- The single hinge on which both wings of a small flapping toy rock, 15 times a second through about 50°.
- Datum: front face of the supporting tower, forward positive.
- Tower: glass-filled nylon, blind hole 1.49 mm in diameter and 4.4 mm deep, its mouth opened to 1.79 mm and tapering over the first 0.3 mm. The pin is supported at this end only.
- Two nylon wing hubs, bore 1.55 mm, sit side by side from 0.1 to 6.1 mm. Their mouths open to 1.85 mm.
- The hubs must not slide off the front, and need about 0.1 mm of end play there.
- Load: up to 8 N from each wing's rod, at 1.3 and 4.9 mm, both the same way.
- Greased; indoor air, sticky fingers.
- 50,000 a year.

The pin is a cantilever, so the section where the hole first grips it decides, 0.3 mm behind the tower's face. It carries 8 × (1.6 + 5.2) = 54 N mm, and a 1.5 mm round has a modulus of 0.33 mm³, giving 164 MPa. Cold-drawn 304 stands that with ample margin, and does not rust in handling.

At this volume I head it from bright wire: the drawn surface is already a good bearing and nothing needs turning. The head is 2.4 mm across and 0.3 mm thick. It overlaps the hub's opened mouth by about 0.27 mm all round and keeps both hubs on.

The shank is 10.6 mm long. It bottoms in the blind hole, so the gap under the head is set by length alone and not by how hard the press pushes. The glass-filled tower hardly stretches, and a plain tip would have only 0.01 mm of interference to hold it there. So the tip is knurled: 18 straight ridges, rolled to 1.53 mm over their crests, bite 0.02 mm deep into the wall of the 1.49 mm hole and still pass the hubs' 1.55 mm bores. They lie between 0.4 and 3 mm from the tip. That is at least 1.4 mm behind the tower's face, so the section that decides stays plain. A short point guides the pin through the hubs and into the hole.

CAD program (FreeCAD, mm):

```python
"""Hinge pin, with a knurl near its tip that holds in the tower.
z = 0 is the underside of the head, 6.2 mm in front of the tower's face; +z points forward."""

import FreeCAD as App
import Part
from FreeCAD import Vector

HINGE_PIN = (1.5, 10.6, 2.4)
HEAD_HEIGHT, PIN_LEAD = 0.3, 0.15
KNURL_D, KNURL_FROM, KNURL_TO, RIDGES, RIDGE = 1.53, 0.4, 3, 18, 0.05  # diameter over the ridges; both ends, from the tip; count; depth to which each is drawn, mostly inside the shank


def headed_pin(d, length, head):
    lead = Part.makeCone(d / 2 - PIN_LEAD, d / 2, 2 * PIN_LEAD, Vector(0, 0, -length))
    shank = Part.makeCylinder(d / 2, length - 2 * PIN_LEAD, Vector(0, 0, 2 * PIN_LEAD - length))
    cap = Part.makeCylinder(head / 2, HEAD_HEIGHT)
    cap = cap.makeFillet(HEAD_HEIGHT / 2, [e for e in cap.Edges if e.CenterOfMass.z > HEAD_HEIGHT - 1e-4])

    # knurl
    z = KNURL_FROM - length
    profile = Part.makePolygon([
        Vector(KNURL_D / 2 - RIDGE, -RIDGE, z),
        Vector(KNURL_D / 2, 0, z),
        Vector(KNURL_D / 2 - RIDGE, RIDGE, z),
        Vector(KNURL_D / 2 - RIDGE, -RIDGE, z),
    ])
    ridge = Part.Face(profile).extrude(Vector(0, 0, KNURL_TO - KNURL_FROM))
    ridges = [ridge.rotated(Vector(0, 0, 0), Vector(0, 0, 1), (2 * i + 1) * 180 / RIDGES) for i in range(RIDGES)]

    return shank.multiFuse([lead, cap] + ridges).removeSplitter()


result = headed_pin(*HINGE_PIN)
Part.show(result)
```
